One of these sits on each rail of a drive tray. It earths the drive's case to the bay wall and takes up side play while the tray slides in. 600,000 a year; 200 swaps.

Datum: the rail's outer face (depth inward) and the front housing's rear face (distance back). In mm:
- Rail 0.76 thick. A pocket in its outer side, 0.38 deep and 4.1 high, runs from 60 to 76 back. It has two 1.6 mm pegs at 64.7 and 69.7, 0.45 high before staking.
- Windows 4.7 high lead through the rail from 56.9 to 60 and from 25 to 49.
- The drive's side lies 1.375 deep; the bay wall is 0.3 outside the rail.
- The root must stay under the outer face.
- No free end may come outside the rail, where it could catch.

One strip must touch both the drive inside and the wall outside. I let the drive do the work. The flat root lies in the pocket, the strip passes through the short window and runs along the inside of the rail. Then, 38.8 mm back, it bends 34° inward, its tip 7 mm deep. A fitted drive pushes the tip back, and the bend comes out through the long window against the wall.

Stainless spring steel 301, 0.2 × 4 mm, comes from a progressive die with 0.8 mm bend radii. With a drive in, I estimate 870 MPa and 4 N at the wall. That is high, but it is for 200 swaps, not millions; it is still to be tested.

The last 2 mm are bent back by 19° only, so the tip stays inside the rail when the spring is flattened. Two 1.65 mm holes fit the pegs.

The model, in FreeCAD:

```python
"""Leaf spring."""

import math

import FreeCAD as App
import Part
from FreeCAD import Vector

SHEET = 0.76
SINK = SHEET / 2
LEAF_T = 0.2
LEAF_W = 4
HARD_R = 4
LEAF_LINE = [(LEAF_T / 2 - SINK, 74.7), (LEAF_T / 2 - SINK, 59.6), (-SHEET - LEAF_T / 2, 57.4), (-SHEET - LEAF_T / 2, 38.8), (-6.4, 30.6), (-7, 28.4)]  # flattened, its tip stays inside the rail
PEG_HOLE = 1.65
LEAF_PEGS = [64.7, 69.7]


def strip(line, thickness, radius):
    """The section of a strip that is bent along this middle line."""
    edges = []
    middle_radius = radius + thickness / 2
    # down the left side of the line, then back along the other side
    for way in (line, line[::-1]):
        points = [Vector(x, y, 0) for x, y in way]
        runs = [(b - a).normalize() for a, b in zip(points, points[1:])]
        sides = [Vector(-run.y, run.x, 0) * (thickness / 2) for run in runs]

        start = points[0] + sides[0]
        if edges:
            edges.append(Part.LineSegment(here, start).toShape())
        here = start

        for i, corner in enumerate(points[1:-1]):
            half_angle = runs[i].getAngle(runs[i + 1]) / 2
            setback = middle_radius * math.tan(half_angle)
            bend_start = corner - runs[i] * setback + sides[i]
            bend_end = corner + runs[i + 1] * setback + sides[i + 1]
            inward = (runs[i + 1] - runs[i]).normalize()
            centre = corner + inward * (middle_radius / math.cos(half_angle))
            bend_middle = centre - inward * (bend_start - centre).Length
            edges.append(Part.LineSegment(here, bend_start).toShape())
            edges.append(Part.Arc(bend_start, bend_middle, bend_end).toShape())
            here = bend_end

        end = points[-1] + sides[-1]
        edges.append(Part.LineSegment(here, end).toShape())
        here = end

    edges.append(Part.LineSegment(here, edges[0].Vertexes[0].Point).toShape())
    return Part.Face(Part.Wire(edges))


line = LEAF_LINE
thickness = LEAF_T
width = LEAF_W
pegs = LEAF_PEGS

leaf = strip(line, thickness, HARD_R * thickness).extrude(Vector(0, 0, width))
leaf.translate(Vector(0, 0, -width / 2))
peg_holes = [
    Part.makeCylinder(PEG_HOLE / 2, SHEET, Vector(0, y, 0), Vector(-1, 0, 0))
    for y in pegs
]

result = leaf.cut(peg_holes)
Part.show(result)
```
